Each leg of a steel welding table ends in a flange that bolts up under the table's top box. Design that flange. The datum is the leg's vertical axis.

- Below: the leg, a 63.5 mm square S235 tube with a 2.1 mm wall, centred on the axis.
- Above: a flat 10 mm mounting plate with four M12 weld nuts on a 127 mm square about the axis. Leg and box are separate weldments, so a nut may be 1.5 mm out of place.
- M12 × 35 screws enter from below, each with a spring washer and a 24 mm flat washer, both 2.5 mm thick. 
- Worst loads: 9.7 kN downward, and about 62 N·m of bending from a sideways push on the level table.
- Stay within 90 mm of the axis on every side, to keep the box's clean-out openings usable.

- Indoors, with grit and some damp; 1,200 a year.

Most of the load here is compression: 9.7 kN passes from the tube straight through the flange into the mounting plate. Bending is small. The 62 N·m puts 62/0.127 = 490 N on a pair of bolts, and 490 × 32/(172 × 6²/6) gives about 15 N/mm² at the tube's face. A 6 mm plate of plain S235 is therefore enough, and it welds readily to the S235 leg.



The four holes are 15 mm, which gives an M12 screw 1.5 mm of room all round for misplaced nuts. The 24 mm washers still cover them. At 172 mm square, the plate keeps 15 mm of steel outside each hole and ends 86 mm from the axis, inside the limit.

It is a flat laser-cut blank with 10 mm corner radii, tumbled to take off the burrs, then welded to the leg and powder coated against damp.

CAD program (FreeCAD, mm):

```python
"""Head plate."""

import FreeCAD as App
import Part
from FreeCAD import Vector

IN = 25.4
HEAD_PLATE, HEAD_T, HEAD_R = 172, 6, 10  # corner radius
HEAD_SPAN, HEAD_HOLE = 5 * IN, 15  # four M12 bolts on a square; wide holes take up the weldments' scatter
length = HEAD_PLATE
width = HEAD_PLATE
thickness = HEAD_T
corner = HEAD_R
hole = HEAD_HOLE
span = HEAD_SPAN

plate = Part.makeBox(length, width, thickness, Vector(-length / 2, -width / 2, 0))
upright = [e for e in plate.Edges if e.BoundBox.ZLength > thickness / 2]
plate = plate.makeFillet(corner, upright)

bolts = [
    Part.makeCylinder(hole / 2, thickness + 2, Vector(x, y, -1))
    for x in (-span / 2, span / 2)
    for y in (-span / 2, span / 2)
]
plate = plate.cut(bolts)

result = plate
Part.show(result)
```
